In a split current transformer, this part leads the flux below and up both sides of a cable window 21 mm wide. A spool 20.7 mm long with a bore of 10.3 must turn freely on its bottom limb, under 0.15 mm of tape on every face, with its axis 14.6 above the sensor's underside. A separate crown closes the top; it swings about an axis 14.6 to the right of the middle and 55.6 up, and its poles must part with little scraping. The 2,500-turn coil makes at most 22.7 V at 50 Hz, the sensor may be only 40 wide, and 50,000 are needed a year.

The section follows from the voltage. At 3.7 × 9 mm, or 33.3 mm², of which about 95% is steel, flux density is 22.7 / (4.44 × 50 × 2,500 × 0.95 × 33.3e-6) = 1.3 T. Grain-oriented silicon steel takes that, and winding the strip into a ring keeps its grain along the flux. The ring is annealed, bonded and cut.

I keep the thin side across the cable, because each millimetre of build adds two to the sensor's width. With tape, the limb's corner reaches 5.06 mm from the axis and clears the 5.15 bore radius.

The legs stand 21.4 mm apart, 21.1 over the tape, so the spool has 0.2 at each end. Lower inside bends of 1 mm leave the limb straight for almost its whole length.

Both legs are cut on one plane at 16°, higher on the hinge side. There the cut runs through the start of the upper bend, and the pole's outer edge parts at about 21°; a level cut at the same mean height would give about 1°.

The part in OpenSCAD (millimetres):

```openscad
// Lower core.

$fn = 96;

CORE_IN = 10.7;
CORE_BUILD = 3.7;
CORE_W = 9;
CUT_Z = 45.4;
CUT_ANGLE = 16;
CROWN_Z = 51.9;
CROWN_R = 5;
YOKE_R = 1;
COIL_Z = 14.6;

eps = 0.01;

// The core's window in x and z, with its edge moved outwards by grow.
module eye(grow = 0) {
    hull()
        for (side = [-1, 1]) {
            translate([side * (CORE_IN - CROWN_R), CROWN_Z - CROWN_R])
                circle(CROWN_R + grow);
            translate([side * (CORE_IN - YOKE_R), COIL_Z + CORE_BUILD / 2 + YOKE_R])
                circle(YOKE_R + grow);
        }
}

module core_ring() {
    difference() {
        eye(CORE_BUILD);
        eye();
    }
}

// Everything above the sloping pole faces.
module above_poles() {
    size = 4 * (CORE_IN + CORE_BUILD);
    translate([0, CUT_Z])
        rotate(CUT_ANGLE)
            translate([-size / 2, 0])
                square(size);
}

rotate([90, 0, 0])
    linear_extrude(CORE_W, center = true)
        difference() {
            core_ring();
            above_poles();
        }
```
